The outer walls of an air shower's side cases are 1 mm sheet, flat for 988 mm between their corner bends, and they drum and bow. A level stiffener is wanted for their inside, 2500 a year. The worst place is the blower room, 538 high, where suction of up to 130 Pa acts on the wall; one stiffener takes about half that height. There a motor's end stands 25 mm off the sheet at the level of the stiffener. Cables run along it on self-adhesive mounts 19 mm square, which need a flat face. The wall's outside shows, so no weld bead may mark it. The air is dry and at room temperature.

Spot welds leave the outside clean, but they need flat brims that an electrode can reach. That points to a hat section, folded from 1 mm stainless 304: a crown 40 wide and two brims of 15.

It stands 15 high, which leaves 10 to the motor. The crown keeps about 36 of flat width between its bends, enough for a 19 mm cable mount.

The load is 130 Pa x 269 mm = 0.035 N/mm. With a second moment of about 3900 mm⁴ the hat alone would bow some 0.6 mm over the whole width of the wall. It is 900 long, so it stops well short of the corner bends and needs no fitting at its ends. Four parallel bends and no holes make it quick to fold.

CAD program (OpenSCAD, mm):

```openscad
// Wall stiffener.

$fn = 96;

SKIN_T = 1;
HAT_W = 40;  // over the crown
HAT_H = 15;
HAT_BRIM = 15;
STIFFENER_L = 900;

function arc(centre, r, from, to) =
    let (steps = $fn / 4)
    [for (i = [0:steps])
        let (a = from + (to - from) * i / steps)
        centre + r * [cos(a), sin(a)]];

// One face of the folded sheet, from the left brim to the right one.
function hat_face(width, height, brim, t, foot_r, top_r) =
    let (
        end = width / 2 + brim,
        foot = [width / 2 + t, 2 * t],
        top = [width / 2 - 2 * t, height - 2 * t],
        y = foot[1] - foot_r
    )
    concat(
        [[-end, y]],
        arc([-foot[0], foot[1]], foot_r, -90, 0),
        arc([-top[0], top[1]], top_r, 180, 90),
        arc(top, top_r, 90, 0),
        arc(foot, foot_r, 180, 270),
        [[end, y]]
    );

// Section of a folded sheet; inner radii are one thickness.
module hat(width, height, brim, t) {
    upper = hat_face(width, height, brim, t, t, 2 * t);
    lower = hat_face(width, height, brim, t, 2 * t, t);
    polygon(concat(upper, [for (i = [len(lower) - 1:-1:0]) lower[i]]));
}

length = STIFFENER_L;

rotate([90, 0, 0])
    linear_extrude(height = length, center = true)
        hat(HAT_W, HAT_H, HAT_BRIM, SKIN_T);
```
